In a small electric gripper, two toothed racks slide side by side in an open channel. This part closes the channel, keeps the racks down and limits their travel.

Datum: the centre of the gripper head's top face.

- The face is 98 × 62 mm, with M3 threads at (±40, ±26).
- Each rack has an upright post, 16 mm long and 9 mm wide, that carries a finger. With the jaws open the posts' centres are at (37.5, 15.5) and (−37.5, −15.5). Each moves 29 mm along x towards the middle.
- The posts end 5 mm above the face, and the fingers' feet start there.
- A grip of 140 N acts 37 mm above each rack's middle and tips the rack up against this part.
- At the end of travel the motor can push one post with 444 N, if that post stops first.
- Dust, spray and knocks. The racks' teeth and the channel are packed with grease. 50 a year.

A flat plate does all three jobs, though it closes the channel only in part. I take 4 mm 6061-T6, laser cut to the head's 98 × 62 mm outline, drilled and tumbled. It leaves 1 mm under the fingers' feet.

Two slots let the posts through. Each is 45 mm long, which is the post's 16 mm plus the 29 mm of travel, so the slot's ends are the stops and no extra parts are needed. A post that pushes with 444 N bears on 9 × 4 mm, about 12 MPa. Outside the slot 3.5 mm of metal remains. The width of 9.4 mm gives the post 0.2 mm on each side. The plate covers the channel but doesn't seal it: 29 mm of each slot is always open to dust and spray. The grease protects the teeth there, and must be renewed when grit gets into it.

The tipping moment is 140 × 0.037 = 5.2 N m a rack. It lifts the rack's inner end, which the solid metal beyond the slot holds down, and four M3 screws at the corners take the lift. Their heads are countersunk flush, so nothing catches on an object between the fingers.

The part in CadQuery (millimetres):

```python
"""Gripper cover."""

import cadquery as cq

CLEAR = {2.5: 2.9, 3: 3.4, 4: 4.5, 5: 5.5, 6: 6.6, 8: 9}
SUNK_HEAD = 2.24  # ISO 10642: head diameter per mm of thread
HEAD_L = 98
HEAD_W = 62
HEAD_COVER = 4
HEAD_SCREWS = (80, 52)
RACK_BACK = 20
PAD = (3, 16, 28)
JAW_OPEN, POST_X, POST_L, POST_W = 36, 37.5, 16, 9  # from the middle to the centres of a finger and of its post
FINGER_T = 8
JAW_STROKE = JAW_OPEN - FINGER_T / 2 - PAD[0]  # the pads meet

POST_Y = RACK_BACK - POST_W / 2

cover = (
    cq.Workplane("XY")
    .box(HEAD_L, HEAD_W, HEAD_COVER, centered=(True, True, False))
    .edges("|Z")
    .fillet(2)
    .faces(">Z")
    .workplane(origin=(0, 0, 0))
    .pushPoints([(side * (POST_X - JAW_STROKE / 2), side * POST_Y) for side in (-1, 1)])  # the slots' ends stop the jaws
    .rect(JAW_STROKE + POST_L, POST_W + 0.4)
    .cutThruAll()
    .faces(">Z")
    .workplane(origin=(0, 0, 0))
    .rarray(*HEAD_SCREWS, 2, 2)
    .cskHole(CLEAR[3], SUNK_HEAD * 3, 90)
)

result = cover
```
